This link joins shoulder and elbow of a small six-axis robot. Points are x/z in mm from the shoulder axis, x forward, z toward the elbow.
- Elbow axis: parallel, at 0/210.
- Links held between its sides: both 84 wide, radius 51.5 at the shoulder, 40.5 at the elbow.
- Swing: shoulder 120° either way from upright, elbow from straight to 141° forward.
- Left, 56 from the middle: reducers, pilot 63 with six M4 on 71 (shoulder), pilot 54 with six M3 on 61 (elbow).
- Right, also 56: bearing trunnions, pilot 54 with four M4 on 63, pilot 44 with four M3 on 52.
- Motors lying across: 36 diameter, 96 long at 0/79.3, 82 long at −11/116.1; M4 at 26 either side.
- Covers, both sides: M4 at ±38/38, ±32/178.
- Right side: M4 at 16/47, 16/166; M3 at ±23/142, 30/112; 3 mm zeroing pins at −44/0, 35/210.
- Peak torque: 55 N m shoulder, 30 elbow.
- 50 a year, low tooling cost.

From solid this would start as a 9.8 kg block, and at 50 a year a steel die won't pay. I sand cast it in A356 and machine only what mates.

It is a double fork, with a hollow body between that holds both motors. The body's walls are cast 4 mm thick. Each cheek is 13 mm thick at the forks, which takes blind threads for the reducers without breaking through. Beside the hollow it is 10 mm, so the drill for three of the motors' four M4 threads breaks into it; the 9.5 mm of thread still fits.

The outsides are faced to 112 mm. The forks are cast with 2.5 mm of stock a side and milled to 86 mm, so each 84 mm link has 1 mm a side. Each cut runs 2.5 mm beyond the round of its link. For each axis the reducer's bore and the trunnion's bore are finished in line, because a tilt between them would load the bearings.

The part in CadQuery (millimetres):

```python
"""Upper arm."""

import math
import cadquery as cq

UPPER = 210
STOCK, DRAFT = 2, math.tan(math.radians(1.1))  # machining stock and draft of the castings
LOWER_R = 53
UPPER_R = 42
UPPER_SCREWS = [(s * x, z) for x, z in ((38, 38), (32, 178)) for s in (1, -1)]
CLIPS = (47, 166)
UPPER_BREAK = dict(at=(0, 142), ears=[(-23, 0), (23, 0)])  # the harness parts under the right covers
UPPER_EARTH = (30, 112)
CUP_17 = dict(pcd=71, n=6, start=90, m=4, pilot=63)
CUP_14 = dict(pcd=61, n=6, start=90, m=3, pilot=54)
FORK_STOCK, FORK_CORNER = STOCK + 0.5, 2  # cast on inside each cheek, at the parting; corner radius of the cutter
GAP, FACE = 43, 56
SLOTS = [(-26, 0), (26, 0)]
J2 = dict(gear=CUP_17, bearing=(40, 52, 7), pcd=63, m=4, master=-44, fork=(180, 54), motor=(0, 79.3))
J3 = dict(gear=CUP_14, bearing=(30, 42, 7), pcd=52, m=3, master=35, fork=(51, 43), motor=(-11, -93.9))
JOINTS = ((J2, (0, 0)), (J3, (0, UPPER)))
MASTER_PIN = (3, 5)
PITCH = {3: 0.5, 4: 0.7}
POINT = math.tan(math.radians(20))  # 140 degree drill point


def ring(pcd, n, start=0, at=(0, 0)):
    return [(at[0] + pcd / 2 * math.cos(a), at[1] + pcd / 2 * math.sin(a)) for a in (math.radians(start + 360 * k / n) for k in range(n))]


def belted(circles, y, inset=0):
    """A prism, y to each side, in a belt laid anticlockwise round circles (x, z, r)."""
    circles = [(u, v, r - inset) for u, v, r in circles]
    leaves = [math.atan2(b[1] - a[1], b[0] - a[0]) - math.acos((a[2] - b[2]) / math.dist(a[:2], b[:2])) for a, b in zip(circles, circles[1:] + circles[:1])]
    belt = cq.Workplane("XZ")
    for i, ((u, v, r), on, off) in enumerate(zip(circles, leaves[-1:] + leaves[:-1], leaves)):
        turn = (off - on) % math.tau
        start, middle, end = [(u + r * math.cos(a), v + r * math.sin(a)) for a in (on, on + turn / 2, on + turn)]
        belt = belt.lineTo(*start) if i else belt.moveTo(*start)
        belt = belt.threePointArc(middle, end)
    return belt.close().extrude(y, both=True)


def roofed(u, v, z0, z1, draft=DRAFT):
    """A prism, u by v to each side, whose sides lean in from x = 0 by the draft."""
    edge = v - draft * u
    plan = [(-u, -edge), (0, -v), (u, -edge), (u, edge), (0, v), (-u, edge)]
    return cq.Workplane("XY", origin=(0, 0, z0)).polyline(plan).close().extrude(z1 - z0)


def turned(section, at=(0, 0)):
    """A section (r, y) turned about the Y axis through at."""
    return cq.Workplane("XY").polyline(section).close().revolve(360, (0, 0), (0, 1)).translate((at[0], 0, at[1]))


def tapped(side, points, m, thread):
    """Blind tapped holes from the left (1) or right (-1) face."""
    r, depth = round(m - PITCH[m], 2) / 2, thread + 3 * PITCH[m]
    section = [(0, -0.3), (m / 2, -0.3), (m / 2, thread), (r, thread), (r, depth), (0, depth + r * POINT)]
    return [turned([(u, side * (FACE - w)) for u, w in section], p).val() for p in points]


def motor_at(j, at):
    return (at[0] + j["motor"][0], at[1] + j["motor"][1])


def cheek_bores(j, at):
    bores = []
    for side, d in ((1, j["gear"]["pilot"]), (-1, j["bearing"][1] + 2)):
        r = d / 2 + 0.02
        bores.append(turned([(0, side * (GAP - 1)), (r, side * (GAP - 1)), (r, side * (FACE - 0.8)), (r + 0.8, side * FACE), (0, side * FACE)], at))
    return bores


def fork_insides(j, at):
    angle, depth = j["fork"]
    slot = cq.Workplane("XY").box(2 * UPPER, 2 * GAP, 3 * depth).edges("|X").fillet(FORK_CORNER).translate((0, 0, depth / 2))
    return slot.rotate((0, 0, 0), (0, 1, 0), angle).translate((at[0], 0, at[1]))


def cheek_holes(j, at):
    g, thread = j["gear"], FACE - GAP - 3.5
    slots = [(motor_at(j, at)[0] + u, motor_at(j, at)[1] + v) for u, v in SLOTS]
    return (tapped(1, ring(g["pcd"], g["n"], g["start"], at), g["m"], thread) + tapped(1, slots, 4, thread)
            + tapped(-1, ring(j["pcd"], 4, 45, at), j["m"], thread))


UPPER_OUTLINE = [(0, 0, LOWER_R), (0, UPPER, UPPER_R)]
LOW_BAY, HIGH_BAY, BAY_RIDGE = (*motor_at(J2, (0, 0)), 23.5), (*motor_at(J3, (0, UPPER)), 23.5), (0, 135.2, 5)  # the ridge lies on the parting
MOTOR_BAYS = [LOW_BAY, HIGH_BAY, BAY_RIDGE, HIGH_BAY]
UPPER_BODY = [LOW_BAY, (22, 92, 12), BAY_RIDGE, HIGH_BAY, (-30, 122, 14), (-30, 98, 14)]  # clears the shoulder and the folded forearm


def upper_arm_skin():
    return (
        belted(UPPER_OUTLINE, 70)
        .intersect(roofed(60, FACE + STOCK + 1, -60, UPPER + 60))
        .cut(roofed(60, GAP - FORK_STOCK, -60, UPPER + 60, -DRAFT))
        .union(belted(UPPER_BODY, GAP + 5))
    )


def upper_arm_cores():
    cores = [belted(MOTOR_BAYS, 90, 4).union(belted(UPPER_BODY, GAP + 3, 4)).intersect(roofed(60, 82, 0, UPPER))]
    for j, at in JOINTS:
        r, wide = j["bearing"][1] / 2 - 1.5, j["gear"]["pilot"] / 2 - 2.5
        cores.append(turned([(0, -82), (r, -80), (r, 0), (wide, 20), (wide, 80), (0, 82)], at))
    return cores


def upper_arm_holes():
    ears = [(UPPER_BREAK["at"][0] + u, UPPER_BREAK["at"][1] + v) for u, v in UPPER_BREAK["ears"]]
    return (cheek_holes(*JOINTS[0]) + cheek_holes(*JOINTS[1]) + tapped(1, UPPER_SCREWS, 4, 7) + tapped(-1, UPPER_SCREWS, 4, 7)
            + tapped(-1, [(16, z) for z in CLIPS], 4, 7) + tapped(-1, ears + [UPPER_EARTH], 3, 6))


arm = upper_arm_skin()
for core in upper_arm_cores():
    arm = arm.cut(core)
arm = arm.intersect(cq.Workplane("XY").box(140, 2 * FACE, UPPER + 140).translate((0, 0, UPPER / 2)))
for j, at in JOINTS:
    arm = arm.cut(fork_insides(j, at))
    for bore in cheek_bores(j, at):
        arm = arm.cut(bore)
arm = arm.cut(cq.Compound.makeCompound(upper_arm_holes()))

master_pins = (
    cq.Workplane("XZ", origin=(0, 0.3 - GAP, 0))
    .pushPoints([(at[0] + j["master"], at[1]) for j, at in JOINTS])
    .circle(MASTER_PIN[0] / 2)
    .extrude(FACE - GAP + 0.6)
)

result = arm.cut(master_pins)
```
